- Keeps hair and thread from winding on to a caster's axle, and stops the wheel from drifting sideways. Two per caster: 1,000,000 a year.
- Datum: the shoulder of the fixed axle sleeve; "inward" means toward the wheel.
- Sleeve: spigot 8 mm across and 0.7 long, shoulder 10.8 mm across.
- Fork leg: a flat face 0.95 mm outside the shoulder before tightening. It then clamps this part with about 4.2 kN.
- Wheel hub: 16.5 mm across, its end 0.3 mm inward on average, touching now and then as it turns.
- Wheel side: begins 2.55 mm inward, with a round recess 38 mm across. Spokes in it slope from the hub down to the recess's floor; at 31 mm across they lie more than 9 mm inward.
- The wheel floats 0.3 mm each way.
- Indoors, wet mopping.

The clamped middle must be hard enough for 4.2 kN and thinner than 0.95 mm, or it won't go in beside the leg. A moulded cover would creep there and loosen the nut. I press it from 0.8 mm DC01 and plate it with zinc.

The 8.1 mm hole centres it on the spigot. Since the sheet is thicker than the spigot is long, the leg clamps the disc itself. The middle stays flat over 17 mm, so the 16.5 mm hub runs against a plane and not against a bend.

From there the disc domes inward to a rim 31.5 mm across, which ends 3.7 mm inward of the shoulder. So it dips 1.15 mm into the wheel's recess, and still 0.85 when the wheel floats away. Thread then has to turn a corner to reach the axle. About 3 mm remains all round, so the rim never rubs.

Blanking, doming and piercing are all it takes, and both sides use the same part.

The part in OpenSCAD (millimetres):

```openscad
// Thread guard. Covers the hub against thread and hair, and stops the wheel's side float.
//
// z = 0 is the face toward the fork leg, 0.8 mm outside the sleeve's shoulder; inward is -z.

$fn = 96;

GUARD_D = 31.5;
GUARD_H = 4.5;
GUARD_T = 0.8;
GUARD_FLAT = 17;
GUARD_HOLE = 8.1;
GUARD_DOME = 10;
GUARD_BEND = 2.2;
GUARD_DROP = 1.2;

// [r, z, bend radius], from the hole out to the rim
GUARD_BENDS = [[GUARD_HOLE / 2, 0, 0],
               [GUARD_FLAT / 2, -GUARD_DOME, GUARD_DOME],
               [GUARD_D / 2 - GUARD_BEND, -GUARD_DROP - GUARD_BEND, GUARD_BEND],
               [GUARD_D / 2, -GUARD_H, 0]];

// Slope of the straight laid tangent to two bends.
function slope(p, q) =
    atan2(q[1] - p[1], q[0] - p[0])
    + asin((q[2] - p[2]) / norm([q[0] - p[0], q[1] - p[1]]));

// Straights laid tangent to the bends, with the arcs between them; inset goes down into the sheet.
function pressed_line(bends, inset = 0) =
    let (last = len(bends) - 1)
    [for (i = [0 : last])
        let (b = bends[i],
             from = 90 + slope(bends[max(i, 1) - 1], bends[max(i, 1)]),
             to = 90 + slope(bends[min(i, last - 1)], bends[min(i, last - 1) + 1]),
             steps = ceil(abs(to - from) * $fn / 360))
        for (j = [0 : steps])
            let (a = from + (to - from) * j / max(steps, 1))
            [b[0], b[1]] + (b[2] - inset) * [cos(a), sin(a)]];

function reversed(points) = [for (i = [len(points) - 1 : -1 : 0]) points[i]];

module sheet() {
    top = pressed_line(GUARD_BENDS);
    under = pressed_line(GUARD_BENDS, GUARD_T);
    rotate_extrude()
        polygon(concat(top, reversed(under)));
}

sheet();
```
